A shower stool's height is set by sliding this part along a 25 mm frame tube that leans 12° from upright. From its lower end, at the lowest setting, the frame tube ends 9.5 mm up, a 7.5 mm sprung pin in it points to the stool's centre at 45 mm, and the frame's bend begins at 258 mm, with 2 mm of that needed for a collar's lip. The seat must rise at least 150 mm in steps of 30 mm or less. Foot and collar fit a 28 mm outside; the foot has a key 5 mm wide and high on the pin's side, and the collar has two opposite pips, set crosswise 10 mm below the top. It carries up to 509 N along its axis and, at full height, 104 N sideways at the floor. Open holes must stay under 8 mm; 240,000 a year, wet.

Extruded 6063-T6 tube, 28 x 1.2 mm, slides over the frame tube with 0.6 mm of play and needs only sawing, drilling and anodising.

Holes 25.4 mm apart raise the seat 25.4 x cos 12° = 24.8 mm a step. Six steps fall just short of 150 mm, so there are seven, with eight holes and 174 mm of rise. The length of 256 mm uses the room below the bend and keeps 256 − 9.5 − 178 = 69 mm of overlap at full height.

The holes are 7.8 mm, which passes the pin and keeps fingers out. The pin presses on a hole's edge with 509 / (7.5 x 1.2) = 57 MPa. Bending where the frame tube ends is 104 N x 0.2 m = 21 Nm, or 42 MPa on about 490 mm³ at a hole.

The same drill opens the lower edge into a notch for the foot's key. A 5 mm cross hole takes the collar's pips.

CAD program (FreeCAD, mm):

```python
"""Leg."""

import FreeCAD as App
import Part
from FreeCAD import Vector

LEG_D, LEG_L = 28, 256
LEG_WALL = 1.2
HOLE_S, HOLE_PITCH, HOLES, LEG_HOLE = 55, 25.4, 8, 7.8
CATCH_HOLE = 5
CATCH_END = 10
SOCKET_S = 8
KEYWAY_Z = 2.8
DISC_T = 2
LEG_S = SOCKET_S + DISC_T
LEG_HOLES = [HOLE_S - LEG_S + k * HOLE_PITCH for k in range(HOLES)]

leg = Part.makeCylinder(LEG_D / 2, LEG_L).cut(
    Part.makeCylinder(LEG_D / 2 - LEG_WALL, LEG_L)
)

side_holes = [
    Part.makeCylinder(LEG_HOLE / 2, LEG_D, Vector(LEG_D, 0, z), Vector(-1, 0, 0))
    for z in (KEYWAY_Z, *LEG_HOLES)
]
catch_hole = Part.makeCylinder(
    CATCH_HOLE / 2,
    2 * LEG_D,
    Vector(0, -LEG_D, LEG_L - CATCH_END),
    Vector(0, 1, 0),
)

result = leg.cut(side_holes).cut(catch_hole).removeSplitter()
Part.show(result)
```
